- Main plate of a humanoid's thigh: it carries the hip pitch drive and the knee drive, and holds one end of the knee pin.
- Datum: hip axis, leg's middle plane, outward positive.
- Both drives seat from outside on the plane at +37, one on the hip axis and one 152 below. Each is 106 across, pilot 85, eight M5 threads on a 96 circle, one 5 mm dowel.
- The hip bracket and the knee crank turn inside, up to +26. Only the bracket's top reaches farther, out over the plate to +61; its underside is 59 above the hip axis.
- Knee pin 400 below, in a bush 18 outside and 10 long, its flange at +22.
- Two spacers bear at +22, centred 75 and 290 below, each with a 6 mm pin. M6 screws: 18 fore and aft of the upper centre, 18 above and below the lower.
- Covers: M3 at ±22, 235 below, and ±14, 345 below.
- Peak 396 N m from each drive. The knee crank's link then pushes with up to 18.9 kN, of which the thigh's inner plate takes over half.
- Fits either leg; 100 a year.

The neighbours lie in different planes: drives at +37, turning parts up to +26, spacers and knee bush at +22. I take a 15 mm thick plate of 7075-T6 and mill it from both faces.

Round the drives it spans 27 to 37, which leaves 1 mm to the bracket and crank. At the upper spacer, and from 215 to 285 below the hip, it keeps the full 15. At the knee it is 10, the bush's length.

The outline follows the drums at R54, which passes 5 mm under the bracket's top, draws in between them, and ends in R27 round the knee. Two pockets leave a 3 mm web where the plate needs its edges more than its middle.

Each drive's peak on the 96 circle is 396 / 0.048 = 8.3 kN. Eight M5 at about 10 kN and a friction of 0.15 grip 12 kN, so the torque does not turn the drives. At the knee the link pushes too: with the leg straight or fully bent its lever on the crank is 21, which gives 396 / 0.021 = 18.9 kN, and up to half, 9.4 kN, comes to this plate. I don't count on friction for both. That push bears on the 85 pilot, over 7.5 mm of its height, at 15 MPa, which is little for 7075-T6.

The spacer screws thread straight into the plate, so no nuts are needed under the covers. Holes are symmetrical fore and aft, which lets one shape serve both legs.

CAD program (CadQuery, mm):

```python
"""Outer thigh frame."""

import math
import cadquery as cq

THIGH = 400
PRESS = 0.02
LEAD_IN = 0.5
PITCH = {3: 0.5}
CLEARANCE = {5: 5.5}
COUNTERBORE = {5: 9.2}

# the hip drive's seat, which the knee's drive shares
DRIVE_PLATE = 10  # thickness of the link that it seats on
MOUNT_PCD, MOUNT_M, MOUNT_GRIP = 96, 5, 4.5  # bolt circle, thread, grip in the link
PILOT = 85
DOWEL = 5
DOWEL_OUT = 4
THIGH_SEAT_X, KNEE_DRIVE_Z, THIGH_GAP, THIGH_PLATE = 37, -152, 22, 10
SPACER_PITCH = 36
SPACER_Z = (-75, -290)
SPACER_M = 6
SPACER_PIN = 6
THIGH_COVER_HOLES = {"outer": (22, -235), "cuff": (14, -345)}  # y, z
COVER_M, COVER_LENGTH, COVER_GRIP = 3, 8, 3
KNEE_PIN = 16


def polar(r, angle, u=0, v=0):
    return (u + r * math.cos(math.radians(angle)), v + r * math.sin(math.radians(angle)))


def belt(plane, *circles):
    """The outline that a belt takes round circles (u, v, radius), counter-clockwise; a negative radius is a hollow."""
    normals = []
    for a, b in zip(circles, circles[1:] + circles[:1]):
        normals.append(math.degrees(math.atan2(b[1] - a[1], b[0] - a[0]) - math.acos((a[2] - b[2]) / math.dist(a[:2], b[:2]))))
    for k, (u, v, r) in enumerate(circles):
        sweep = (normals[k] - normals[k - 1]) % 360 - 360 * (r < 0)
        start, middle, end = (polar(r, normals[k - 1] + sweep * f, u, v) for f in (0, 0.5, 1))
        plane = plane.lineTo(*start) if k else plane.moveTo(*start)
        plane = plane.threePointArc(middle, end)
    return plane.close()


def block(x0, x1, width, z0, z1):
    """A block from x0 to x1 and z0 to z1, centred on y."""
    return cq.Workplane("YZ", origin=(x0, 0, (z0 + z1) / 2)).rect(width, z1 - z0).extrude(x1 - x0)


def outside(x, z=0):
    """A workplane from which holes go inwards, along -x; its axes are y and z."""
    return cq.Workplane("YZ", origin=(x, 0, z))


def inside(x, z=0):
    """A workplane from which holes go outwards, along +x; its axes are z and y."""
    return cq.Workplane("ZY", origin=(x, 0, z))


inner, knee = THIGH_SEAT_X - DRIVE_PLATE, THIGH_GAP + THIGH_PLATE
plate = belt(
    cq.Workplane("YZ", origin=(THIGH_GAP, 0, 0)),
    (0, 0, 54), (-78, -76, -40), (0, KNEE_DRIVE_Z, 54), (-129, -275, -100),
    (0, -THIGH, 27), (129, -275, -100), (0, KNEE_DRIVE_Z, 54), (78, -76, -40),
).extrude(THIGH_SEAT_X - THIGH_GAP)

# room for hip bracket and crank
plate = plate.cut(block(THIGH_GAP, inner, 140, SPACER_Z[0] + 11, 70))
plate = plate.cut(block(THIGH_GAP, inner, 140, -215, SPACER_Z[0] - 11))
plate = plate.cut(block(knee, THIGH_SEAT_X, 140, -450, -285))

plate = plate.cut(block(THIGH_GAP + 3, THIGH_SEAT_X, 30, -262, -216).edges("|X").fillet(6.5))
plate = plate.cut(block(THIGH_GAP + 3, THIGH_SEAT_X, 17, -368, -322).edges("|X").fillet(6.5))

# pilot bore, dowel hole and screw holes for each drive
for z, dowel_z in ((0, MOUNT_PCD / 2), (KNEE_DRIVE_Z, -MOUNT_PCD / 2)):
    plate = (
        plate.copyWorkplane(outside(THIGH_SEAT_X, z))
        .pushPoints([(0, 0)])
        .cskHole(PILOT, PILOT + 2 * LEAD_IN, 90, DRIVE_PLATE)
        .copyWorkplane(outside(THIGH_SEAT_X, z))
        .pushPoints([(0, dowel_z)])
        .cskHole(DOWEL + 0.05, DOWEL + 0.05 + 2 * LEAD_IN, 90, DOWEL_OUT + 0.5)
        .copyWorkplane(inside(inner, z))
        .polarArray(MOUNT_PCD / 2, 22.5, 360, 8)
        .cboreHole(CLEARANCE[MOUNT_M], COUNTERBORE[MOUNT_M], DRIVE_PLATE - MOUNT_GRIP, DRIVE_PLATE)
    )

# knee pin
plate = (
    plate.copyWorkplane(inside(THIGH_GAP))
    .pushPoints([(-THIGH, 0)])
    .cskHole(KNEE_PIN + 2, KNEE_PIN + 2 + 2 * LEAD_IN, 90, THIGH_PLATE)
)

# spacers: tapped holes and pins
spacer_seats = [(y, SPACER_Z[0]) for y in (-SPACER_PITCH / 2, SPACER_PITCH / 2)]
spacer_seats += [(0, SPACER_Z[1] + z) for z in (-SPACER_PITCH / 2, SPACER_PITCH / 2)]
pin_hole = SPACER_PIN - PRESS
plate = (
    plate.copyWorkplane(outside(THIGH_SEAT_X))
    .pushPoints(spacer_seats)
    .hole(SPACER_M)
    .copyWorkplane(inside(THIGH_GAP))
    .pushPoints([(z, 0) for z in SPACER_Z])
    .cskHole(pin_hole, pin_hole + 2 * LEAD_IN, 90, THIGH_SEAT_X - THIGH_GAP)
)

# M3 screws of the covers and of the cuff
run_out = 1.5 * PITCH[COVER_M]
tapped = COVER_LENGTH - COVER_GRIP + run_out
(cover_y, cover_z), (cuff_y, cuff_z) = THIGH_COVER_HOLES["outer"], THIGH_COVER_HOLES["cuff"]
plate = (
    plate.copyWorkplane(outside(THIGH_SEAT_X))
    .pushPoints([(-cover_y, cover_z), (cover_y, cover_z)])
    .cboreHole(COVER_M - PITCH[COVER_M], COVER_M, tapped, tapped + run_out + 0.1)
    .copyWorkplane(outside(knee))
    .pushPoints([(-cuff_y, cuff_z), (cuff_y, cuff_z)])
    .hole(COVER_M)
)

result = plate
```
